- Carries 1.8 kg of electrics in a guided vehicle and cools three servo drivers.
- Datum: vehicle centre; x rearward, y right.
- Below: a steel floor with M4 threads at (-362,-70), (-362,110), (-243,-70), (-256,110), (-156,-70), (-156,-2), 8 mm holes under this plate's own M4 threads, and an opening to outside air at x -232 to -166, y ±120.
- Drivers: 96 x 58 bases on thermal pads at x -198, y -104, -36, 32. M4 screws at x -241 and -155.
- Radio and terminal block: same x, at y 110 and 74.
- Mounting rail: M4 at (-310,26), (-310,116).
- Circuit board: six M3 standoffs at x -334 and -254, y -129, -64, 1.
- Keep clear: grommet 36 across at (-354,-98); M4 screw tips from below at (-326,±40), (-275,±42).
- Room: x -382 to -118, y ±158. The plate is lowered in between frame rails at y ±138, ahead of a cross member that begins at x -145.
- One per vehicle, 200 a year.

Cooling decides the material. A 5 mm plate of 6061 spreads the drivers' heat sideways and passes it to the air through the floor's opening. It stays bare, so no paint lies between pad and metal.

At 222 x 268 mm it carries every module and covers the opening on all sides, which keeps floor water out. It is flat, so it is cut by laser, then drilled and tapped.

Five millimetres hold seven turns of M4, so the drivers, radio, terminal block and rail need no nuts behind the plate. The six holes to the floor are 5.5 mm, to take up error between plate and weldment. The board's standoffs are pressed into 4.2 mm holes.

A notch 38 mm wide in the front edge passes the grommet with 1 mm each side, and four 8 mm holes clear the screw tips from below.

The model, in build123d:

```python
"""Electrical panel."""

from build123d import *

LEFT, RIGHT = SIDES = (-1, 1)
FRONT, REAR = ENDS = (-1, 1)
CLEARANCE = {3: 3.4, 4: 4.5, 5: 5.5, 6: 6.6, 8: 9}
LENGTH = 780
GROMMET_D = 32
FLOOR_GROMMET = (354, 98)
TAPE_SCREW_X = 326
TAPE_SCREW_Y = 40
READER_X = -275
READER_SCREWS = [(READER_X, side * 42) for side in SIDES]
PANEL_X0 = -370
PANEL_X1 = -148
PANEL_Y = 134
PANEL_T = 5
PANEL_SCREWS = [(-362, -70), (-362, 110), (-243, -70), (-256, 110), (-156, -70), (-156, -2)]
DRIVER_X = -198
DRIVER_YS = (-104, -36, 32)
DRIVER_PITCH = 86
DRIVER_SCREWS = [(DRIVER_X + a * DRIVER_PITCH / 2, y) for y in DRIVER_YS for a in (-1, 1)]
RADIO_Y = 110
BUS_Y = 74
RADIO_SCREWS, BUS_SCREWS = ([(DRIVER_X + a * DRIVER_PITCH / 2, y) for a in (-1, 1)] for y in (RADIO_Y, BUS_Y))
DIN_X = -310
DIN_Y = 71
DIN_SCREWS = [(DIN_X, DIN_Y + a * 45) for a in (-1, 1)]
PANEL_THREADS = DRIVER_SCREWS + RADIO_SCREWS + BUS_SCREWS + DIN_SCREWS
TIP_HOLE_D = 8  # panel and floor clear the tips of each other's screws
BOARD_X = -294
BOARD_Y = -64
BOARD_W = 90
BOARD_L = 140
STANDOFF_D = 4.2
BOARD_HOLES = [(a * (BOARD_W / 2 - 5), b * (BOARD_L / 2 - 5)) for a in ENDS for b in (-1, 0, 1)]
CUT = Mode.SUBTRACT


def span(x0, x1, y0, y1, radius=0, mode=Mode.ADD):
    """A rectangle by its edges."""
    with Locations(((x0 + x1) / 2, (y0 + y1) / 2)):
        if radius:
            RectangleRounded(abs(x1 - x0), abs(y1 - y0), radius, mode=mode)
        else:
            Rectangle(abs(x1 - x0), abs(y1 - y0), mode=mode)


def circles(points, d, mode=CUT):
    with Locations(*points):
        Circle(d / 2, mode=mode)


def tape_screws(end):
    return [(end * TAPE_SCREW_X, side * TAPE_SCREW_Y) for side in SIDES]


def board_posts():
    return [(BOARD_X + x, BOARD_Y + y) for x, y in BOARD_HOLES]


(x, y), room = (FRONT * v for v in FLOOR_GROMMET), GROMMET_D / 2 + 3
with BuildPart() as panel:
    with BuildSketch():
        span(PANEL_X0, PANEL_X1, -PANEL_Y, PANEL_Y, 6)
        span(-LENGTH, x + room, y - room, y + room, 12, CUT)
        circles(PANEL_SCREWS, CLEARANCE[5])
        circles(tape_screws(FRONT) + READER_SCREWS, TIP_HOLE_D)
        circles(PANEL_THREADS, 4)
        circles(board_posts(), STANDOFF_D)
    extrude(amount=PANEL_T)

result = panel.part
```
